- Job: closes the window in a robotic mower's tail and holds what faces the charging dock.
- Datum: middle of the window on the tail's flat outer face; u up, v across, w outwards.
- Window: at least 66 (u) × 30 (v), corners R4, opening to 68 × 32 at the outer face; wall 4 thick. The face around it is free for bonding to 90 × 50.
- Two charging contacts at u 6, v ±9: round shanks 4.0 across and 11 long, heads 8.6 across, pushed in from outside. The dock's springs press on them at every charge.
- Key switch at u −18, v 0: body 14 across, flange 17.
- Infrared receiver at u 23, v 0: body 8 across, flange 11.
- Sun, rain and hosing, IP56.
- 60,000 a year.

The panel must seal a window and hold two contacts firmly against repeated pushes. It is injection moulded in ASA, which stands up to sunlight.

The plate is 84 × 44 × 2.6 mm. It overlaps the window by 8 mm at top and bottom and 6 mm at the sides, enough for a continuous bond line. A collar 3 mm deep on its back drops into the window and places it to about 1 mm while the adhesive sets. The edges slope at 15 degrees, so little stands out to catch.

A 2.6 mm plate alone would let the contacts tilt. Each gets a boss 8 mm across that runs 5 mm behind the plate, so the shank is guided over 7.6 mm. The hole is narrowest at the tail's face, 4.1 mm, and opens both ways. That lets the core pins draw from either side, and the shank slips in without stretching the plastic even where the hole comes out 0.05 mm small. The contacts are set in epoxy, which holds and seals them. A press fit would save the epoxy, but a hole of 3.91 mm, with 0.09 mm of squeeze on the shank, stretches the plastic by 2.3%, and ASA bears less than 1% for years, so the bosses would craze or slacken. The switch and receiver go into plain round holes, with their flanges bonded to the outer face, which holds and seals them. Into holes of 14 and 8 mm, the same as the bodies, many units would not go. So the holes are 14.2 and 8.2 mm at their narrowest, and open outwards with 1 degree of draft; the flanges still cover them by 1.3 mm all round.

The model, in CadQuery:

```python
"""Tail panel."""

import cadquery as cq

DRAFT = 1  # degrees, where no other draft is given

TAIL_PANEL = (84, 44, 5)  # length, width, corner radius
TAIL_WINDOW = (66, 30, 4)
CONTACTS, TAIL_KEY, TAIL_EYE = [(6, -9), (6, 9)], (-18, 0), (23, 0)  # on the tail panel
CONTACT = (4, 11, 8.6, 1.6)


def outline(length, width, radius, inset=0):
    """A rounded rectangle with each side moved inward."""
    return cq.Sketch().rect(length - 2 * inset, width - 2 * inset).vertices().fillet(radius - inset)


plate = cq.Workplane("XY").placeSketch(outline(*TAIL_PANEL)).extrude(2.6, taper=15)

rim = (
    cq.Workplane("XY")
    .placeSketch(outline(*TAIL_WINDOW, inset=0.5))
    .extrude(-3, taper=3)
    .cut(cq.Workplane("XY").placeSketch(outline(*TAIL_WINDOW, inset=2.3)).extrude(-3.1, taper=-3))
)

posts = cq.Workplane("XY", origin=(0, 0, 0.1)).pushPoints(CONTACTS).circle(8 / 2).extrude(-5.1, taper=DRAFT)

panel = plate.union(rim).union(posts)

# the contacts are set in epoxy
for depth in (-6, 3):
    panel = panel.cut(
        cq.Workplane("XY").pushPoints(CONTACTS).circle((CONTACT[0] + 0.1) / 2).extrude(depth, taper=-0.6)
    )

for diameter, at in ((14.2, TAIL_KEY), (8.2, TAIL_EYE)):
    panel = panel.cut(
        cq.Workplane("XY", origin=(0, 0, -1)).moveTo(*at).circle(diameter / 2).extrude(4, taper=-DRAFT)
    )

result = panel
```
